RF power enters a matching unit at a jack and must cross a detector to reach the network behind it. This part is the conductor between them.

- The jack's contact has a 7 mm shoulder with an M4 stud, 7 mm long.
- The strap it feeds lies square to the same axis, 35 mm from that shoulder, and is held by an M4 screw that reaches 6 mm beyond the strap.
- On the way it passes a 10.2 mm hole in the detector, with at least 1.4 mm of PTFE tube round it.
- It carries 7.8 A rms at 13.56 MHz and up to 1.1 kV peak.
- It is tightened onto the stud before the tube goes on, inside the detector's housing. This is a cup with a 14.5 mm hole in its floor and a 38 mm bore, too narrow for a spanner; its rim stands 17 mm from the shoulder.
- Air at 15 to 40 °C, with warm parts nearby.
- 600 pieces yearly, two in each unit.

The hole and its insulation leave room for a conductor of about 7 mm, so the rod is 7 mm across, the same as the jack's shoulder. It is 35 mm long to meet the strap squarely.

At 13.56 MHz the current stays in a skin about 18 µm deep. I turn the rod from copper and silver it, which puts the best conductor where the current flows.

Each end is tapped M4, 12 mm deep. That takes the 7 mm stud and the 6 mm of screw with depth to spare, and leaves 1.5 mm of wall round the thread.

A 2.5 mm hole crosses the rod, 19.5 mm from the jack's end. A pin through it tightens the rod, so no flats are needed and the PTFE tube slides over a plain cylinder. In the middle of the rod the hole's near edge would be 16.25 mm from the shoulder, 0.75 mm below the housing's rim, and a 2.5 mm pin couldn't be passed through it with the housing on. Where it is, the near edge is 18.25 mm from the shoulder, so the pin turns 1.25 mm above the rim. This gives the rod a right way round: the end farther from the hole goes onto the jack. The other way round, the whole hole lies below the rim and the pin won't go in, so the mistake shows at once. The cross hole keeps 6.25 mm of solid copper to the jack's thread and 2.25 mm to the strap's. The ends are chamfered 0.3 mm.

CAD program (CadQuery, mm):

```python
"""Input rod. Tapped M4 at both ends, with a cross hole to tighten it by."""

import cadquery as cq

M4_DEPTH = 12
EDGE = 0.3
INPUT_ROD_D, INPUT_ROD_LENGTH, TOMMY_HOLE = 7, 35, 2.5
TOMMY_HOLE_AT = 19.5  # from the jack's end, to clear the detector housing's rim at 17

rod = (
    cq.Workplane("XY")
    .circle(INPUT_ROD_D / 2)
    .extrude(INPUT_ROD_LENGTH)
    .edges("%CIRCLE")
    .chamfer(EDGE)
)
rod = rod.faces(">Z").workplane().hole(4, M4_DEPTH)
rod = rod.faces("<Z").workplane().hole(4, M4_DEPTH)

tommy_hole = (
    cq.Workplane("YZ", origin=(0, 0, TOMMY_HOLE_AT))
    .circle(TOMMY_HOLE / 2)
    .extrude(INPUT_ROD_D, both=True)
)

result = rod.cut(tommy_hole)
```
